Needed: 20,000 a year of the flexible outer gear for a strain wave reducer. It passes torque from a rigid inner gear to the housing while a turning oval bearing bends it. Heights are from its rear face.

- Inner gear: 202 teeth, 43.60 mm pitch and 43.40 mm tip diameter, 18° pressure angle, from 18 to 29 mm. It must gain two teeth per input turn.
- Oval bearing: 41.68 mm mean diameter, 6.2 mm wide, centred at 22.4 mm, entering from the front. It pushes this gear out and in by 0.21 mm on the radius.
- Housing ring: 80 mm outside, seats at 3 mm, with a 78.5 mm bore from 1.5 mm up. Twelve M3 screws on a 74 mm circle, at 15° and every 30°, clamp it. A 3.3 mm pin reaches 2 mm in at radius 37 mm and 120°.
- Four M3 button heads, 5.7 × 1.65 mm, on 72.4 mm at 0° and every 90°, must lie below the rear face.
- A 45 mm bore surrounds the gear from 3.8 to 13 mm.
- 24 Nm rated, 54 Nm peak, 2,000 rpm, in grease.

The toothed end has to bend 4,000 times a minute while the flange stays rigid. A hat shape does both: a 3 mm rim, a thin diaphragm and a tube.

The wall is a compromise, since bending stress rises with thickness and torsion falls. The tube is 0.25 mm, and 0.2 mm in the neck, where 54 Nm gives 98 MPa of shear. The diaphragm thins from 0.4 mm at its edges to 0.22 mm midway.

202 less two gives 200 teeth. On a 43.18 mm pitch circle they meet the inner gear's pitch line when pushed out 0.21 mm. The tips fall toward the inner end and the gaps sink toward the mouth, because the tube cones.

The steel is 42CrMo4, forged and brought to 40 HRC before cutting, since a finished tube would distort. The rim is in the way of a through cut, so ring dies stop in a 2 mm run-out. They work on a thick wall, which is bored thin afterwards. Pockets 1.9 mm deep sink the screw heads.

The part in FreeCAD (millimetres):

```python
"""Flexspline. Round while the wave generator is out; fitted, that bends the toothed end oval, by 0.21 out and in on the radius."""

import FreeCAD as App
import Part
from FreeCAD import Vector
from math import asin, cos, degrees, pi, radians, sin, sqrt

FLEX_TEETH = 200
PRESSURE_ANGLE, FLANK_R, ADDENDUM = 18, 0.8, 0.1
FLEX_PITCH_D = 43.18
FLEX_TIP_D = FLEX_PITCH_D + 2 * ADDENDUM
MOUTH_RELIEF, TIP_RELIEF = 0.04, 0.1
UNIT_D = 80
HOUSING_PCD, HOUSING_HOLES = 74, 12
BOLT_HOLE_D = 3.5
HOLDING_SCREWS = 4
BREAK = 0.15
EDGE = 0.3
FLEX_BORE, FLEX_TOP = 41.7, 26
RIM_T, RIM_BORE, RIM_FILLET = 3, 60, 0.5
TUBE_WALL, NECK_WALL, NECK_LENGTH = 0.25, 0.2, 3
DIAPHRAGM_EDGE_T, DIAPHRAGM_MID_T, BEND_R = 0.4, 0.22, 1
TOOTH_WIDTH, TOOTH_RUN_OUT, TOOTH_CHAMFER, FLEX_LEAD_IN = 8, 2, 0.2, 0.15
REAR_PCD, REAR_POCKET_DEPTH = 72.4, 1.9
RIM_PILOT_D = 78.5
RIM_PILOT_PLAY = 0.01
RIM_STEP_Z = 1.4
CLOCK_HOLE_D = 3.4
PLUG_ANGLE = 120
POCKET_W = 6
RACE_W = 6.2
GENERATOR_SEAT_Z = 19.3  # underside of the wave generator when fitted
BALLS_Z = GENERATOR_SEAT_Z + RACE_W / 2
Z_AXIS = Vector(0, 0, 1)


def polar(radius, angle):
    return radius * cos(radians(angle)), radius * sin(radians(angle))


def gap_arcs(teeth, pitch_d, way, *flank):
    """The tooth gap on +X as arcs of three points: flank, root, flank. way: 1 for outer teeth, -1 for inner.

    flank: its arcs from tip to root, each a radius and three heights over the pitch line, where they are tangent.
    """
    slope, side = radians(PRESSURE_ANGLE), []
    for arc_r, heights in flank:
        slopes = [asin(sin(slope) + height / arc_r) for height in heights]
        widths = [pi * pitch_d / teeth / 4 + arc_r * (cos(slope) - cos(there)) for there in slopes]
        radii = [pitch_d / 2 + way * height for height in heights]
        side.append([polar(radius, degrees(width / radius)) for radius, width in zip(radii, widths)])
    root = heights[-1] - widths[-1] * (1 - sin(slopes[-1])) / cos(slopes[-1])
    other = [[(x, -y) for x, y in reversed(arc)] for arc in reversed(side)]
    return *side, [side[-1][-1], (pitch_d / 2 + way * root, 0), other[0][0]], *other


FLEX_GAP = gap_arcs(FLEX_TEETH, FLEX_PITCH_D, 1, (FLANK_R, (2 * ADDENDUM, 0, -ADDENDUM)))


def gap_section(arcs):
    edges = [Part.Arc(*[Vector(x, y, 0) for x, y in arc]).toShape() for arc in arcs]
    edges.append(Part.makeLine(Vector(*arcs[-1][-1], 0), Vector(*arcs[0][0], 0)))
    return Part.Wire(edges)


HOUSING_BOLTS = [polar(HOUSING_PCD / 2, 360 * (k + 0.5) / HOUSING_HOLES) for k in range(HOUSING_HOLES)]
REAR_SCREWS = [polar(REAR_PCD / 2, 360 * k / HOLDING_SCREWS) for k in range(HOLDING_SCREWS)]
PIN_AT = polar(HOUSING_PCD / 2, PLUG_ANGLE)


def around(shape, count):
    return [shape.rotated(Vector(0, 0, 0), Z_AXIS, 360 * k / count) for k in range(count)]


def screw_pockets(pcd, depth):
    """Room for the holding screws' heads, open to the rim."""
    x, r = pcd / 2, POCKET_W / 2
    end = Part.Arc(Vector(x, r, 0), Vector(x - r, 0, 0), Vector(x, -r, 0)).toShape()
    sides = Part.makePolygon([Vector(x, -r, 0), Vector(x + POCKET_W, -r, 0),
                              Vector(x + POCKET_W, r, 0), Vector(x, r, 0)])
    pocket = Part.Face(Part.Wire([end] + sides.Edges)).extrude(Vector(0, 0, depth))
    return around(pocket, HOLDING_SCREWS)


def hole(at, diameter):
    return Part.makeCylinder(diameter / 2, RIM_T + 2, Vector(*at, -1))


def lines(*points):
    return Part.makePolygon([Vector(x, 0, z) for x, z in points]).Edges


def arc(*points):
    return [Part.Arc(*[Vector(x, 0, z) for x, z in points]).toShape()]


bore, rim, outside, tip = FLEX_BORE / 2, RIM_BORE / 2, UNIT_D / 2, FLEX_TIP_D / 2
wall, under = bore + TUBE_WALL, RIM_T - DIAPHRAGM_EDGE_T
bend, neck, band = wall + BEND_R, RIM_T + BEND_R, FLEX_TOP - TOOTH_WIDTH
pilot, section = (RIM_PILOT_D - RIM_PILOT_PLAY) / 2, gap_section(FLEX_GAP)
inner_r = bend - bore
inset = 1 - sqrt(0.5)  # from a square corner to the middle of its rounding, in x and z, for radius 1

gap = Part.makeLoft([section.translated(Vector(0, 0, band - TOOTH_RUN_OUT)),
                     section.translated(Vector(0, 0, BALLS_Z)),
                     section.translated(Vector(-MOUTH_RELIEF, 0, FLEX_TOP))], True, True)

# Rim, with its pilot
profile = lines((rim, under - RIM_FILLET), (rim, EDGE), (rim + EDGE, 0), (outside - EDGE, 0), (outside, EDGE),
                (outside, RIM_STEP_Z - BREAK), (outside - BREAK, RIM_STEP_Z), (pilot, RIM_STEP_Z),
                (pilot, RIM_T - EDGE), (pilot - EDGE, RIM_T), (rim, RIM_T))
# Diaphragm, thinnest midway; bend; thinned neck
profile += arc((rim, RIM_T), ((rim + bend) / 2, under + DIAPHRAGM_MID_T), (bend, RIM_T))
profile += arc((bend, RIM_T), (wall + inset * BEND_R, RIM_T + inset * BEND_R), (wall, neck))
profile += arc((wall, neck), (bore + NECK_WALL, neck + NECK_LENGTH / 2), (wall, neck + NECK_LENGTH))
# Tube, tooth band and bore
profile += lines((wall, neck + NECK_LENGTH), (wall, band - TOOTH_RUN_OUT), (tip - TIP_RELIEF, band), (tip, BALLS_Z),
                 (tip, FLEX_TOP - TOOTH_CHAMFER), (tip - TOOTH_CHAMFER, FLEX_TOP), (bore + FLEX_LEAD_IN, FLEX_TOP),
                 (bore, FLEX_TOP - EDGE), (bore, under + inner_r))
profile += arc((bore, under + inner_r), (bore + inset * inner_r, under + inset * inner_r), (bend, under))
profile += lines((bend, under), (rim - RIM_FILLET, under))
profile += arc((rim - RIM_FILLET, under), (rim - inset * RIM_FILLET, under - inset * RIM_FILLET),
               (rim, under - RIM_FILLET))

flexspline = Part.Face(Part.Wire(profile)).revolve(Vector(0, 0, 0), Z_AXIS, 360)
flexspline = flexspline.cut(around(gap, FLEX_TEETH))
holes = [hole(at, BOLT_HOLE_D) for at in HOUSING_BOLTS + REAR_SCREWS]
holes.append(hole(PIN_AT, CLOCK_HOLE_D))
flexspline = flexspline.cut(holes)
flexspline = flexspline.cut(screw_pockets(REAR_PCD, REAR_POCKET_DEPTH))

result = flexspline
Part.show(result)
```
